The turning face of a horizontal-spindle indexing table, with its spindle. Take the plane where its back bears on the housing, a ring out to 156 mm diameter, as the datum. Behind that plane, a worm wheel bored 72 mm is held by four M5 screws on a 43.5 mm radius, and a 5 mm dowel on the same radius, 22.5° from one of them, clocks it. A bronze bush of 45 mm bore runs from 4 to 39 mm back, and a retaining plate is held to the spindle's end by four M5 screws on a 17 mm radius. A 3 mm felt wiper ring lies at 73.5 mm radius. In front, crews clamp work with tee bolts for slots 11 mm wide at the top and 18 × 7 mm below. A hardened Morse 2 sleeve, 24 mm outside and 50 long, sits flush in the middle. It carries 75 N·m at peak and 10 kg held 75 mm ahead of its face, among chips and oil. Yearly need: 25.

Work is clamped on the front, and the spindle must run true to that face, so I turn both in one piece. Cast iron runs well in a bronze bush and on the housing's ring.

The disc is 24 mm thick. The T-slots take 14 mm of that, a 7 mm neck over a 7 mm head, and leave 10 mm behind them. There are four slots, and their wide part ends 21 mm from the axis, so 9 mm of iron stays round the sleeve's bore. The wheel's screws lie on the diagonals between the slots, where their threads can go 10 mm deep.

A shoulder of 71.96 mm, 3 mm high, centres the wheel. The journal is 44.97 mm, which leaves 0.03 mm in the bush. The felt's groove is 2.7 mm deep for a 3 mm ring, so the ring is squeezed. An oiler in the face feeds the bearing ring behind, and three fine rings in the face help in centring work.

The part in build123d (millimetres):

```python
"""Platter. The front face is z = 0, with z toward the work; the brief's datum, the back that bears on the housing, is z = -24."""

from math import cos, radians, sin
from build123d import *

PITCH = {3: 0.5, 4: 0.7, 5: 0.8, 6: 1.0, 8: 1.25, 10: 1.5, 12: 1.75}
TAP_DRILL = {3: 2.5, 4: 3.3, 5: 4.2, 6: 5.0, 8: 6.8, 10: 8.5, 12: 10.2}
TAP_RUN_OUT = 2.5  # pitches of drilled hole under a tap
POINT = 0.3  # height of a 118 degree drill point, in diameters
LEAD_IN = 0.5
RUN_FIT = 0.04
DOWEL_IN_IRON = 4.99


def ring(count, radius, start=0):
    return [(radius * cos(radians(start + 360 * k / count)), radius * sin(radians(start + 360 * k / count))) for k in range(count)]


TABLE_D = 156
JOURNAL_D = 45
JOURNAL_FIT = 0.03
OILER_D = 6
OILER_L = 6
OIL_WAY = 3
PLATTER_T, PLATTER_EDGE = 24, 0.8
SLOT_W, SLOT_NECK, TEE_W, TEE_H, SLOT_END = 11, 7, 18, 7, 30
MARK_R, MARK_DEPTH = (31, 47, 63), 0.4
FACE_OILER = ring(1, 68, -131)[0]
FACE_DOT, FACE_DOT_D, FACE_DOT_DEPTH = ring(1, 71, -33)[0], 2, 1
FELT_R = 73.5
FELT_GROOVE_W = 3.6
FELT_GROOVE_DEPTH = 2.7
SHOULDER_D, SHOULDER_H, SPINDLE_L, SPINDLE_BORE = 72, 3, 62.5, 18
WHEEL_PCR = 43.5
WHEEL_TAP = 10
WHEEL_DOWEL_DEPTH = 8
WHEEL_DOWEL_ANGLE = 67.5
WHEEL_SCREWS, WHEEL_DOWEL = ring(4, WHEEL_PCR, 45), ring(1, WHEEL_PCR, WHEEL_DOWEL_ANGLE)[0]
PLATE_PCR = 17
PLATE_TAP = 15
PLATE_SCREWS = ring(4, PLATE_PCR, 45)
TAPER_OD, TAPER_L = 24, 50
CUT = Mode.SUBTRACT


def about_z(*points):
    """Half section through (diameter, z) points."""
    return Face(Wire.make_polygon([(d / 2, 0, z) for d, z in points]))


def facing(origin, out):
    return Plane(origin=origin, z_dir=out).location


def drill_depth(size, depth):
    return round(depth + TAP_RUN_OUT * PITCH[size], 1)


def drilled(d, depth):
    with BuildPart(mode=Mode.PRIVATE) as hole:
        revolve(about_z((0, 0), (d, 0), (d, -depth), (0, -depth - POINT * d)), Axis.Z)
    return hole.part


def tapped(size, depth):
    core, bottom = TAP_DRILL[size], drill_depth(size, depth)
    with BuildPart(mode=Mode.PRIVATE) as hole:
        revolve(about_z((0, 0), (size, 0), (size, -depth), (core, -depth), (core, -bottom), (0, -bottom - POINT * core)), Axis.Z)
    return hole.part


def reamed(d, depth):
    core, bottom = round(d - 0.2, 1), depth + 1
    with BuildPart(mode=Mode.PRIVATE) as hole:
        revolve(about_z((0, 0), (d + 0.6, 0), (d, -0.3), (d, -depth), (core, -depth), (core, -bottom), (0, -bottom - POINT * core)), Axis.Z)
    return hole.part


c, e, journal, step = LEAD_IN, PLATTER_EDGE, JOURNAL_D - JOURNAL_FIT, -PLATTER_T - SHOULDER_H
shoulder = SHOULDER_D - RUN_FIT
with BuildPart() as platter:
    revolve(about_z((TAPER_OD, -c), (TAPER_OD + 2 * c, 0), (TABLE_D - 2 * e, 0), (TABLE_D, -e), (TABLE_D, c - PLATTER_T), (TABLE_D - 2 * c, -PLATTER_T),
                    (shoulder, -PLATTER_T), (shoulder, step + c), (shoulder - 2 * c, step), (journal, step), (journal, 1 - SPINDLE_L), (journal - 2, -SPINDLE_L),
                    (SPINDLE_BORE + 2 * c, -SPINDLE_L), (SPINDLE_BORE, c - SPINDLE_L), (SPINDLE_BORE, -TAPER_L), (TAPER_OD, -TAPER_L)), Axis.Z)
    for r in MARK_R:
        revolve(about_z((2 * (r - MARK_DEPTH), 0), (2 * (r + MARK_DEPTH), 0), (2 * r, -MARK_DEPTH)), Axis.Z, mode=CUT)
    for width, top, depth in ((SLOT_W, 0, SLOT_NECK + TEE_H), (TEE_W, SLOT_NECK, TEE_H)):  # T-slots for M10 tee bolts
        with BuildSketch(Plane.XY.offset(-top)):
            with PolarLocations(SLOT_END + TABLE_D / 4, 4):
                SlotCenterToCenter(TABLE_D / 2, width)
        extrude(amount=-depth, mode=CUT)
    with BuildSketch(Plane.XY.offset(-PLATTER_T)):
        Circle(FELT_R + FELT_GROOVE_W / 2)
        Circle(FELT_R - FELT_GROOVE_W / 2, mode=CUT)
    extrude(amount=FELT_GROOVE_DEPTH, mode=CUT)
    with Locations(FACE_OILER):
        add(reamed(OILER_D, OILER_L), mode=CUT)
        Hole(OIL_WAY / 2)
    with Locations(FACE_DOT):
        add(drilled(FACE_DOT_D, FACE_DOT_DEPTH), mode=CUT)
    with Locations(*[facing((x, y, -PLATTER_T), (0, 0, -1)) for x, y in WHEEL_SCREWS]):
        add(tapped(5, WHEEL_TAP), mode=CUT)
    with Locations(facing((*WHEEL_DOWEL, -PLATTER_T), (0, 0, -1))):
        add(reamed(DOWEL_IN_IRON, WHEEL_DOWEL_DEPTH), mode=CUT)
    with Locations(*[facing((x, y, -SPINDLE_L), (0, 0, -1)) for x, y in PLATE_SCREWS]):
        add(tapped(5, PLATE_TAP), mode=CUT)

result = platter.part
```
